This worm is the first reduction in the drive of a cheap floor robot. It sits on a small motor's shaft and turns an acetal wheel.

- Motor shaft: 2 mm steel, knurled, ending 13 mm from the motor's front face. A nose on that face is 1.7 mm high.
- Wheel: module 0.5, 24 straight teeth, 20° pressure angle, 3 mm wide. Its axis crosses at right angles, 9 mm from the motor's axis and 11.4 mm ahead of the motor's face.
- One turn of the motor moves the wheel by one tooth.
- The housing leaves a radius of 4 mm around the shaft.
- 7,500 rpm; up to 5 N along the axis when the drive stalls.
- Greased at assembly. It must reach its place on the shaft without a gauge.
- Yearly need: 200,000.

One tooth per turn means a single thread with a lead of π × 0.5 = 1.57 mm. The wheel's pitch radius is 6 mm, so 9 mm between axes leaves 3 mm for the worm's, and its tips reach 3.5 mm, inside the housing's 4 mm.

I mould it in nylon, because the wheel is acetal and unlike plastics rub better under grease.

The piece is 12 mm long and starts 3.2 mm from the motor's face, clear of the nose. The full thread covers about three and a half turns around the mesh, with a plain hub on the motor's side. The 1.92 mm bore presses on to the knurl over 9.8 mm and has a closed end. That end meets the shaft's tip and sets the position without a gauge. The mould splits along the axis, and one slide forms the bore.

The model, in build123d:

```python
"""Worm. Nylon, on an acetal wheel. The thread gets a grease for plastics at assembly; the bore is pressed on dry.

z = 0 is the hub's open end, 3.2 mm ahead of the motor's face, and +z points away from the motor.
"""

import math
from build123d import *

ADD, CUT = Mode.ADD, Mode.SUBTRACT
CENTRE = [(0, 0)]


def lean(height, degrees):
    return height * math.tan(math.radians(degrees))


SHAFT_SEAT = 1.92
MODULE = 0.5
BACKLASH = 0.1
WORM_R, WORM_L, WORM_HUB_L, WORM_MESH = 3, 12, 4.5, 8.2
MOTOR_X = -11.4
MOTOR_SHAFT_L = 13
WORM_START = -MOTOR_X - WORM_MESH
WORM_BORE_L = MOTOR_SHAFT_L - WORM_START


def turned(profile, places=CENTRE, mode=ADD):
    """Revolves a profile of (r, z) or (r, z, fillet) corners about upright axes."""
    with BuildPart() as body:
        with BuildSketch(Plane.XZ) as section:
            add(outline([corner[:2] for corner in profile]))
            for r, z, radius in (corner for corner in profile if len(corner) == 3):
                fillet(section.vertices().sort_by_distance((r, z, 0))[0], radius)
        revolve(axis=Axis.Z)
    with Locations(*places):
        add(body.part, mode=mode)


def bore(places, d, z0, z1, lead=0.3):
    """A straight seat or bearing with a lead-in at z0."""
    way = math.copysign(lead, z1 - z0)
    turned([(0, z0), (d / 2 + lead, z0), (d / 2, z0 + way), (d / 2, z1), (0, z1)], places, CUT)


def outline(corners, radius=0):
    clockwise = sum((b[0] - a[0]) * (b[1] + a[1]) for a, b in zip(corners, corners[1:] + corners[:1])) > 0
    with BuildSketch() as shape:
        Polygon(*(corners[::-1] if clockwise else corners), align=None)
        if radius:
            fillet(shape.vertices(), radius)
    return shape.sketch


lead, root, tip = math.pi * MODULE, WORM_R - 1.25 * MODULE, WORM_R + MODULE
half = lambda r: lead / 4 + BACKLASH / 2 + lean(r - WORM_R, 20)
with BuildPart() as turn:
    with BuildLine() as path:
        Helix(lead, lead, WORM_R)
    with BuildSketch(Plane.XZ):
        add(outline([(root, -half(root)), (tip + 0.2, -half(tip + 0.2)), (tip + 0.2, half(tip + 0.2)), (root, half(root))]))
    sweep(path=path.line, is_frenet=True)
with BuildPart() as worm:
    hub = root - 0.05
    turned([(0, 0), (hub, 0), (hub, WORM_HUB_L - 0.8), (tip, WORM_HUB_L + 0.6), (tip, WORM_L - 1.2), (hub, WORM_L), (0, WORM_L)])
    for k in range(-4, 3):
        add(turn.part.moved(Pos(0, 0, WORM_MESH + k * lead)), mode=CUT)
    bore(CENTRE, SHAFT_SEAT, 0, WORM_BORE_L)

result = worm.part
```
